Job: the rotating body of a wheel with its motor inside. Measure along the axle from the tyre's mid-plane, outboard positive.

- Magnet ring: 75.9 mm outside, 20 mm long, centred on the datum, bonded in. Its steel carries the flux. The gap to the stator is only 0.5 mm.
- Windings reach +12 mm.
- Bearing: 28 x 8 mm, from +13 to +21. Its outer ring turns under load.
- Inboard cover: meets you at -18, with a 75.96 mm spigot and six M3 screws on an 82 mm circle. An O-ring in the spigot, at -15.8, slides in past your bore's mouth and seals on the bore.
- Tyre: polyurethane, 36 mm wide, 100 mm across, moulded on.
- Trim disc: on the outboard face at +18, three M3 on a 54 mm circle, with a central recess 36 mm wide and 5.2 mm deep.

Load is 130 N and 3 N m at up to 480 rpm, running up to 40 K warmer than the hall. 4,000 a year.

With only 0.5 mm between magnets and stator, the magnet bore and bearing seat must share one axis. Both are turned in one chucking, together with the rim. The magnet ring carries its own flux, so the drum can be 6061-T6 instead of steel.

The rim is 88 mm outside and 76 mm inside. Its 6 mm wall holds the cover's six blind M3 threads. A shoulder at +10 locates the magnet ring. The web starts at +13, 1 mm clear of the windings, and is 5 mm thick, with the disc's three threads through it.

Aluminium grows away from a steel bearing: 28 mm x 11 millionths x 40 K is 0.012 mm. The seat is therefore 0.025 mm under size and keeps 0.013 mm of grip when warm. That is the middle of its P7 band: a seat only 0.014 mm under size, with a bearing 0.009 mm under, would be 0.007 mm loose at 40 K. The outer ring is therefore pressed in with medium bearing compound. A 2 mm lip outside it stops the bearing. The nose round it is 35.9 mm across and ends at +23, so it centres the trim disc. Black anodising follows, with the bearing seat plugged: a coat of 0.015 mm would narrow it by about 0.01 mm.

The model, in CadQuery:

```python
"""Hub drum."""

import math
import cadquery as cq

WHEEL_FIT = 0.025  # the wheels' outer rings turn under their load, in aluminium that grows away from them as it warms
WHEEL_SEAT = (28 - WHEEL_FIT) / 2
TYRE_W = 36
DISC_PCD = 54
DRUM_D, DRUM_BORE, DRUM_PCD, DRUM_FLOOR, NOSE_D, NOSE_END = 88, 76, 82, 13, 36, 23
BEARING_Z, BEARING_W = (-24, DRUM_FLOOR), 8  # 6001-2RS C3: 12 x 28 x 8, with clearance to spare for the tight seats
STACK = 18
PITCH = {3: 0.5, 4: 0.7, 5: 0.8, 6: 1.0}
TAP_DEPTH = {3: 8, 4: 10, 5: 11}


def polar(r, angle, x=0, y=0):
    return x + r * math.cos(math.radians(angle)), y + r * math.sin(math.radians(angle))


def circle_of(d, count, start=0, x=0, y=0):
    return [polar(d / 2, start + k * 360 / count, x, y) for k in range(count)]


def half_section(*corners):
    """The section of a turned piece, from (radius, z) corners."""
    return cq.Workplane("XZ").polyline(corners).close()


def drilled_depth(d, depth):
    """How deep the tap drill's full diameter goes under a thread of this depth."""
    return depth + 3 * PITCH[d]


def tapped_hole(d, depth=None):
    """A blind tapped hole, down from z = 0."""
    depth = depth or TAP_DEPTH[d]
    core, floor = (d - PITCH[d]) / 2, -drilled_depth(d, depth)
    return half_section(
        (0, 0), (0, floor - 0.6 * core), (core, floor), (core, -depth), (d / 2, -depth), (d / 2, 0)
    ).revolve(360, (0, 0, 0), (0, 1, 0))


half, bore, lip = TYRE_W / 2, DRUM_BORE / 2, BEARING_Z[1] + BEARING_W
drum = half_section(
    (bore + 0.4, -half), (DRUM_D / 2, -half), (DRUM_D / 2, half), (NOSE_D / 2 - 0.05, half),
    (NOSE_D / 2 - 0.05, NOSE_END - 0.5), (NOSE_D / 2 - 0.55, NOSE_END),
    (12, NOSE_END), (12, lip), (WHEEL_SEAT, lip), (WHEEL_SEAT, DRUM_FLOOR + 0.5), (14.5, DRUM_FLOOR),
    (bore - 2, DRUM_FLOOR), (bore - 2, STACK / 2 + 1), (bore, STACK / 2 + 1), (bore, 1 - half),
).revolve(360, (0, 0, 0), (0, 1, 0))

tapped = tapped_hole(3).rotate((0, 0, 0), (1, 0, 0), 180)
for x, y in circle_of(DRUM_PCD, 6):
    drum = drum.cut(tapped.translate((x, y, -half)))

drum = drum.cut(
    cq.Workplane("XY").pushPoints(circle_of(DISC_PCD, 3, 90)).circle(1.5).extrude(NOSE_END)  # M3
)

result = drum
```
